In a stack lift, this part stands on a carriage and pushes a load of up to 1,100 N straight up by 330. Heights are from the carriage's top face at rest. The part runs in a plain bush of 20.06 bore between 349 and 372, and through a wiper lip for a 20 mm rod whose top is at 501.5. A table turns above with its underside at 505, and nothing may touch it. When the lift rises, the part enters a bush of 22 bore in the load's hub and bears on the hub's spigot. An M10 screw comes up through the carriage and reaches 20 into the part. Coolant drips near it, and we need 200 a year.

Bush and wiper both ask for 20 mm, which is a stock size of bright C45 bar, so the outside needs no machining. The bar is sawn a little long and faced at both ends to length. Its foot is drilled and tapped M10, 24 deep, in the same chucking as it is faced, because the screw pulls that face flat on the carriage: a saw cut only 0.1 out of square across the 20 would lean the rod 349 × 0.1/20 = 1.7 at the bush, which has 0.03 of play a side. Even a faced foot, true to 0.01, leans it 0.17, so the rod will bear on the bush and bend a little. The screw has 0.5 to spare all round in the carriage, and is tightened on the bench with the lift right up, where the bush stands only 19 to 42 above the foot and centres it. On the way down the bush then presses hardest 63 above the foot, where the rod leans (63 - 42) × 0.01/20 = 0.0105 further: 3 × 206,000 × 7,854 × 0.0105/63³ = 204 N, or 0.4 N/mm² on the bush's 20 × 23, which is little for a plain bush. The edges are broken by 0.2, so that the tip doesn't cut the wiper's lip, and the rod is oiled.

The length has a window of only 3.3. Below 501.7 the tip's broken edge would sink into the wiper's lip at rest, and above 505 it would catch the table. I take 502 ± 0.2, which leaves at least 2.8 under the table.

As a column fixed at its foot and free at its tip, it buckles at π² × 206,000 × 7,854/(2 × 502)² = 15.8 kN, some fourteen times the load. The tip stays plain: the 22 mm bush leaves 1 all round, and a flat end bears on the hub.

CAD program (build123d, mm):

```python
"""Push rod."""

from functools import cache
from build123d import *

SILL = 80
SILL_Z = 90
FLOOR_T = 8
FLOOR_Z = SILL_Z + SILL + FLOOR_T
PUSH_ROD_D = 20
PUSH_ROD_TIP = 777
CARRIAGE_Z, CARRIAGE_H = 69, 56
PITCH = {3: 0.5, 4: 0.7, 5: 0.8, 6: 1, 8: 1.25, 10: 1.5, 12: 1.75, 16: 2}
WAYS = {"+X": (1, 0, 0), "-X": (-1, 0, 0), "+Y": (0, 1, 0), "-Y": (0, -1, 0), "+Z": (0, 0, 1), "-Z": (0, 0, -1)}


def point(way, level, uv):
    """A point on the plane square to way; uv are the other two coordinates, in the order x, y, z."""
    coordinates = list(uv[:2])
    coordinates.insert("XYZ".index(way[1]), level)
    return Vector(*coordinates)


def seat(way, level, uv=(0, 0)):
    """The place of a screw, bearing or motor on a face that looks along way."""
    return Plane(point(way, level, uv), (0, 1, 0) if way[1] == "X" else (1, 0, 0), WAYS[way]).location


class Turned(BasePartObject):
    """A half section of (diameter, z) or (diameter, z, chamfer) corners, revolved about z."""

    def __init__(self, *corners, mode=Mode.ADD):
        spots, section = [Vector(c[0] / 2, 0, c[1]) for c in corners], []
        for k, corner in enumerate(corners):
            ends = (spots[k - 1], spots[(k + 1) % len(spots)])
            section += [spots[k] + (end - spots[k]).normalized() * corner[2] for end in ends] if len(corner) > 2 else [spots[k]]
        super().__init__(Solid.revolve(Face(Wire.make_polygon(section)), 360, Axis.Z), mode=mode)


def disc(d, z0, z1, bore=0, mode=Mode.ADD):
    Turned((bore, z0), (d, z0), (d, z1), (bore, z1), mode=mode)


def tapped(size, depth):
    """A blind thread, with the tap drill's run-out and point under it."""
    core, end = round(size - PITCH[size] + 0.01, 1), depth + 2 * PITCH[size]
    Turned((0, 0), (size, 0), (size, -depth), (core, -depth), (core, -end), (0, -end - 0.3 * core), mode=Mode.SUBTRACT)


@cache
def make_push_rod():
    with BuildPart() as rod:
        disc(PUSH_ROD_D, 0, PUSH_ROD_TIP - FLOOR_Z - CARRIAGE_Z - CARRIAGE_H / 2)
        with Locations(seat("-Z", 0)):
            tapped(10, 24)
    return rod.part


result = make_push_rod()
```
